A levelling rocker swings about the robot's elbow, and the elbow motor sits on the same axis. One piece has to carry both. Measure from the forearm's side face, outward.

- Forearm: 202.15 mm bore, 21 mm of it free; twelve M10 screws come through on a 220 mm circle.
- Reducer: its rear nose, 184 mm across, stands out 13 mm. The motor must be in line with this nose.
- Rocker: two ball bearings, 120 × 150 × 16, between 39 and 71 mm. Its hub starts at 33 mm.
- Motor adapter: a 69.98 mm pilot, 11 mm long, with an O-ring, and eight M8 screws on a 92 mm circle, meeting you at 71 mm.

The bearings take up to 15 kN across the axis in an emergency stop. The inside is full of grease, which must be drained now and then. One per robot, 200 a year.

The motor's alignment leads. I bore the 184.02 mm seat for the reducer's nose and the 70 mm seat for the motor adapter in one chucking, so this piece alone lines them up. The 202 mm pilot in the forearm is 0.15 mm loose and only carries an O-ring.

Flange and neck differ widely, 244 against 120 mm, so a ductile iron casting turned all over wastes less than bar. The flange is 27 mm thick and has twelve M10 threads, 18 mm deep.

The neck is ground to 120.02 mm for the bearings, with a 128 mm shoulder behind them. Its wall of 25 mm is there for the eight M8 threads; 15 kN at 28 mm from the flange bends it with little over 2 MPa. The end of the 70 mm bore has a long lead-in for the adapter's O-ring. A radial 9 mm hole with an M10 × 1 thread in the flange's rim drains the grease.

The model, in CadQuery:

```python
"""Elbow journal.

Z runs along the elbow's axis, from the robot's middle plane toward the forearm, whose side face is at z = 95;
the brief's outward is -Z. A size named W_... is a place on Z.
"""

import math
import cadquery as cq

W_FOREARM = 136  # middle plane of the forearm
GRIP = 0.01
CLOSE_PLAY = 0.02  # on the pilots that centre a motor or a gear on its reducer
EDGE = 0.5  # lead-in chamfer
RING_LEAD = (2 * math.tan(math.radians(30)), 2)  # width and length of the lead-in where an O-ring enters a bore
DRILL_POINT = 140
PITCH = {8: 1.25, 10: 1.5}
PLUG_THREAD = (10, 1)

J3_SPIGOT_D = 202
J3_REAR_D = 184
J3_PCD = 220
J3_SCREWS = 12
J3_SCREW = 10
DRAIN_D = 9
DRUM_WIDTH = 82
W_DRUM = W_FOREARM - DRUM_WIDTH / 2
ROCKER_BEARING = (120, 150, 16)  # 61824
W_ROCKER_HUB = 24
W_JOURNAL_SHOULDER = W_ROCKER_HUB + 2 * ROCKER_BEARING[2]
W_FLANGE = 68
W_THROAT = 80
W_END = W_DRUM + 11
JOURNAL_THROAT = 70  # the journal alone lines the motor up with the reducer: it takes the adapter's pilot and the reducer's rear one
FLANGE_D = 244
SCREW_PCD = 92


def blind_hole(d, depth, drill_d, drill_depth, point=DRILL_POINT):
    """A cutter for a threaded blind hole, its mouth at z = 0 and the metal below."""
    r, core = d / 2, drill_d / 2
    tip = drill_depth + core / math.tan(math.radians(point / 2))
    return (
        cq.Workplane("XZ")
        .polyline([(0, 1), (r, 1), (r, -depth), (core, -depth), (core, -drill_depth), (0, -tip)])
        .close()
        .revolve(360, (0, 0), (0, 1))
        .val()
    )


def tapped(m, depth):
    """A blind hole for a coarse thread."""
    return blind_hole(m, depth, round(m - PITCH[m], 1), depth + 2 * PITCH[m])


# Turned section, as (r, z)
seat_r = ROCKER_BEARING[0] / 2 + GRIP
shoulder_r = 128 / 2
flange_r = FLANGE_D / 2
spigot_r = J3_SPIGOT_D / 2
groove_r = spigot_r - 2.4
throat_r = JOURNAL_THROAT / 2
pilot_r = (J3_REAR_D + CLOSE_PLAY) / 2

outside = [
    (seat_r - EDGE, W_ROCKER_HUB),
    (seat_r, W_ROCKER_HUB + EDGE),
    (seat_r, W_JOURNAL_SHOULDER),
    (shoulder_r - EDGE, W_JOURNAL_SHOULDER),
    (shoulder_r, W_JOURNAL_SHOULDER + EDGE),
    (shoulder_r, W_FLANGE),
    (flange_r - EDGE, W_FLANGE),
    (flange_r, W_FLANGE + EDGE),
    (flange_r, W_DRUM - EDGE),
    (flange_r - EDGE, W_DRUM),
    (spigot_r, W_DRUM),
    (spigot_r, W_DRUM + 3),
    (groove_r, W_DRUM + 3),
    (groove_r, W_DRUM + 7),
    (spigot_r, W_DRUM + 7),
    (spigot_r, W_END - EDGE),
    (spigot_r - EDGE, W_END),
]
inside = [
    (throat_r + RING_LEAD[0], W_ROCKER_HUB),
    (throat_r, W_ROCKER_HUB + RING_LEAD[1]),
    (throat_r, W_THROAT - EDGE),
    (throat_r + EDGE, W_THROAT),
    (pilot_r, W_THROAT),
    (pilot_r, W_END - EDGE),
    (pilot_r + EDGE, W_END),
]

journal = (
    cq.Workplane("XZ")
    .polyline(outside + inside[::-1])
    .close()
    .revolve(360, (0, 0), (0, 1))
)

# Reducer case screws
case_tap = tapped(J3_SCREW, 18)
journal = (
    journal.copyWorkplane(cq.Workplane("XY", origin=(0, 0, W_DRUM)))
    .polarArray(J3_PCD / 2, 0, 360, J3_SCREWS)
    .cutEach(lambda loc: case_tap.moved(loc), True)
)

# Journal end screws
end_tap = tapped(8, 16)
end_face = cq.Plane(origin=(0, 0, W_ROCKER_HUB), xDir=(1, 0, 0), normal=(0, 0, -1))
journal = (
    journal.copyWorkplane(cq.Workplane(end_face))
    .polarArray(SCREW_PCD / 2, 22.5, 360, 8)
    .cutEach(lambda loc: end_tap.moved(loc), True)
)

# Drain, drilled from the rim into the pilot bore and tapped for a plug
drain = blind_hole(PLUG_THREAD[0], 12, DRAIN_D, 42, point=118)
drain_x, drain_y = math.cos(math.radians(75)), math.sin(math.radians(75))
drain_mouth = cq.Plane(
    origin=(flange_r * drain_x, flange_r * drain_y, 82),
    xDir=(0, 0, 1),
    normal=(drain_x, drain_y, 0),
)
journal = journal.cut(cq.Workplane(obj=drain.moved(drain_mouth.location)))

result = journal
```
